The rear wall of our field rover should look like foil-wrapped flight hardware. Design the covering for that one wall, which is flat and 390 wide by 240 mm high.

Positions are from the wall's centre, seen from outside, right and up. Three switches with 30 mm collars sit at (-110, 58), (-50, 58) and (-110, -12). A 22 mm socket flange is at (0, -62), a 28 mm one at (60, -62) and a 17 mm vent at (-110, -72). All of these must seat on bare metal. So must a bracket, 84 x 20 mm, centred at (85, 102). Six rivets with 7 mm heads are set after the covering is on, at 180 mm to each side and at heights of -92, 0 and 92.

It lives outdoors in dust and showers and carries no load. Two a year.

This piece only has to look right and stay out of the way, so it is metallised PET foil, 0.05 mm thick, in copper colour. It comes off a roll with its finish already on and is cut flat by laser, which costs nothing extra for the openings.

The sheet is 390 x 240.1 mm and covers the wall from edge to edge. All six switches, sockets and the vent get the same 34 mm hole. That leaves 2 mm around the largest collar, and nothing clamps on soft film. The bracket's window is 86 x 22 mm, 1 mm clear all round. The rivet holes are 9 mm, so a 7 mm head still lands on metal if the film is taped on 1 mm out of place.

The model, in CadQuery:

```python
"""Rear film."""

import cadquery as cq

BELLY = -138
DECK = 102
BODY_W = 390
SHEET = 2
FLANGE = 20
FILM = 0.05
HALF_W = BODY_W / 2
FLANGE_Y = HALF_W - SHEET - FLANGE + 7
END_ROWS = (-110, -18, 74)
CAN_Z = 84
CAN_GAP = 20
CAN_Y = -150
CAN_BOLTS = (35, 95)
STOP_BUTTON, START_BUTTON, MAIN_SWITCH, TETHER_PORT, CHARGE_PORT = (110, 40), (50, 40), (110, -30), (0, -80), (-60, -80)  # y, z on the rear wall
BUTTONS = [STOP_BUTTON, START_BUTTON, MAIN_SWITCH]
VENT_PORT = (110, -90)
END_RIVETS = [(s * FLANGE_Y, z) for s in (-1, 1) for z in END_ROWS]


def from_behind(points):
    return [(-y, z) for y, z in points]


FILM_H = DECK - BELLY + 2 * FILM
FILM_MID = (DECK + BELLY) / 2


def on_end_film(points):
    return [(y, z - FILM_MID) for y, z in points]


BRACKET_L = CAN_BOLTS[1] - CAN_BOLTS[0] + 24
length = BODY_W
width = FILM_H
t = FILM
holes = [(on_end_film(END_RIVETS), 9), (on_end_film(from_behind([*BUTTONS, TETHER_PORT, CHARGE_PORT, VENT_PORT])), 34)]
windows = [(on_end_film([(-CAN_Y - sum(CAN_BOLTS) / 2, CAN_Z)]), BRACKET_L + 2, CAN_GAP + 2)]
corner = 1
window_corner = 1

sheet = cq.Workplane("XY").rect(length, width).extrude(t).edges("|Z").fillet(corner)
for points, d in holes:
    sheet = sheet.cut(cq.Workplane("XY").pushPoints(points).circle(d / 2).extrude(t))
for points, a, b in windows:
    sheet = sheet.cut(
        cq.Workplane("XY").pushPoints(points).rect(a, b).extrude(t).edges("|Z").fillet(window_corner)
    )

result = sheet
```
